A servo's lead leaves its case through a notch in the end wall, and users tug on it. The piece wanted here holds the lead in that notch and protects it from the edges.

- The notch is open at the case's seam, 6.4 mm wide there and 3.1 mm deep, and narrows by 3° a side. The wall is 1.2 mm thick.
- The other half of the case closes the notch flat at the seam.
- The lead is three 1.4 mm round wires side by side, 4.2 mm wide in all, centred 1.8 mm below the seam.
- The lead is threaded through before soldering; the piece then drops into the notch from the seam side.
- The lead bends in any direction outside.
- Dry indoor use, with some gear grease inside.
- 30,000 a year.

Rubber can seal the notch, grip the wires and bend with them. NBR is chosen because it stands grease. It is moulded, with a side core for the lead's slot.

A neck 1.25 mm long sits in the 1.2 mm wall between two collars of 7.4 × 4 mm, which stop it sliding either way when the lead is pulled. The neck is 3.5 mm deep in a 3.1 mm notch, so closing the case squeezes it by 0.4 mm; the narrowing notch grips its sides too.

The slot is 4.2 mm wide but only 1.15 mm high, so it pinches the 1.4 mm wires by 0.25 mm. At least 1.1 mm of rubber remains round it in the neck. The outer collar runs 4.7 mm out from the wall to spread the lead's bend, and its end is chamfered by 0.5 mm. How hard a tug it holds is to be tested.

The model, in OpenSCAD:

```openscad
// Grommet. Along x, from the case's end face; z = 0 is the seam.

$fn = 96;

MIDDLE_H = 17;
WALL = 1.2;
RIB = 1;
SLIP = 0.05;
SEAM = MIDDLE_H / 2;
GAP = 0.3;
WIRE_D = 1.4;
LEAD_Z = -10.3;
GROMMET_W = 7.4;
GROMMET_T = 4;
GROMMET_L = 4.7;
GROMMET_R = 0.8;
GROMMET_GROOVE = 0.5;
LEAD_GRIP = 0.25;

wall_in = -WALL - SLIP;
eps = 0.01;

// Extrudes a YZ profile along +x, from x.
module along_x(x, length) {
    translate([x, 0, 0])
        rotate([90, 0, 90])
            linear_extrude(length)
                children();
}

// Rounded rectangle with its top edge on the seam.
module profile(w, t, r) {
    translate([0, -t / 2])
        offset(r = r)
            square([w - 2 * r, t - 2 * r], center = true);
}

module flange() {
    profile(GROMMET_W, GROMMET_T, GROMMET_R);
}

module slot(length, height) {
    hull()
        for (side = [-1, 1])
            translate([side * (length - height) / 2, 0])
                circle(d = height);
}

difference() {
    union() {
        // outer body, chamfered at its far end
        hull() {
            along_x(0, GROMMET_L - GROMMET_GROOVE)
                flange();
            along_x(0, GROMMET_L)
                offset(delta = -GROMMET_GROOVE)
                    flange();
        }

        // inner flange
        along_x(wall_in - RIB, RIB)
            flange();

        // neck through the wall
        along_x(wall_in - eps, -wall_in + 2 * eps)
            profile(GROMMET_W - 2 * GROMMET_GROOVE, GROMMET_T - GROMMET_GROOVE, GAP);
    }

    // lead passage
    along_x(-GROMMET_L, 2 * GROMMET_L + eps)
        translate([0, LEAD_Z + SEAM])
            slot(3 * WIRE_D, WIRE_D - LEAD_GRIP);
}
```
